Design the rubbing pad of a belt tensioner's damper. Datum: pivot axis z, engine side up; the pad is centred at -90 degrees.

- It rubs on a bored aluminium drum, radius 33.5, usable from z = -4.4 to 5.6.
- It is backed by a moulded shoe, outer radius 31.5, inner radius 28.5 (29.3 near its top), top at z = 4.8. The shoe is moulded to suit whatever holds the pad.
- Drive faces on the arm, parallel and 42.3 mm apart, enclose pad and shoe.
- Force: up to 1,550 N outward, centred at z = 0.2. Pressure should stay under 5 MPa.
- Friction coefficient wanted: 0.15 to 0.2, dry.
- Motion: 42 degrees of travel, with 1 degree of dither at 25 Hz for 3,000 h.
- It must drop into the shoe by hand and stay there during assembly.
- -40 to 120 °C; 200,000 a year.

Pressure and friction decide this part. A pad 42 mm wide and 9.2 mm high reaches from z = -4.4 to 4.8, centred on the force, and carries 1,550 / (42 x 9.2) = 4.0 MPa.

The material is PA6, injection moulded. Plain PA6 may rub with more than 0.25, so a PTFE-filled grade has to be found to hold 0.15 to 0.2.

The pad fills the 2 mm between shoe and drum. Its ends are parallel like the drive faces. Two dovetail keys, 1.1 mm deep, hold it to the shoe against the drag and leave 1.1 to 1.9 mm of the shoe behind them. The whole outline tapers downward by half a degree. The pad therefore drops in from above and wedges itself fast, and the same taper lets it leave the mould. The rubbing face shares the taper, 0.08 mm over its height, and has to bed in first. The gate is at one end, off the rubbing face.

The part in CadQuery (millimetres):

```python
"""Friction pad. It tapers downward, and wedges into the shoe with its dovetail keys."""

import cadquery as cq

PLASTIC_DRAFT = 0.5
DRUM_R = 33.5
CEILING_Z = 28
WIRE = 6
COILS = 4
PITCH = 6.5
COIL_Z = CEILING_Z - 0.4 - WIRE / 2 - COILS * PITCH  # height of the wire's centre at the lower end (angle 0) of the coil spring that presses the shoe outward
SHOE_ANGLE = -90
SHOE_WIDTH = 42
SHOE_R = 31.5
LINING_HEIGHT, KEY_ANGLES, KEY_WIDTH, KEY_DEPTH = 9.2, (-20, 20), 5, 1.1
PRESS_Z = COIL_Z - PITCH * SHOE_ANGLE / 360
SHOE_TOP = PRESS_Z + LINING_HEIGHT / 2


def shoe_outline(inner, outer, width):
    """An arc with parallel ends, so that the drive lugs don't wedge it into the drum."""
    return (
        cq.Sketch()
        .circle(outer)
        .circle(inner, mode="s")
        .push([(0, -DRUM_R)])
        .rect(width, 2 * DRUM_R, mode="i")
        .reset()
    )


width = SHOE_WIDTH

outline = shoe_outline(SHOE_R, DRUM_R, width)
root, neck, tip = SHOE_R - KEY_DEPTH, KEY_WIDTH / 2 - 1, KEY_WIDTH / 2
key = [(root, -tip), (SHOE_R + 0.5, -neck), (SHOE_R + 0.5, neck), (root, tip), (root, -tip)]
for angle in KEY_ANGLES:
    outline = outline.polygon(key, angle=SHOE_ANGLE + angle)
outline = outline.clean().vertices().fillet(0.3).reset()

result = (
    cq.Workplane("XY", origin=(0, 0, SHOE_TOP))
    .placeSketch(outline)
    .extrude(-LINING_HEIGHT, taper=PLASTIC_DRAFT)
)
```
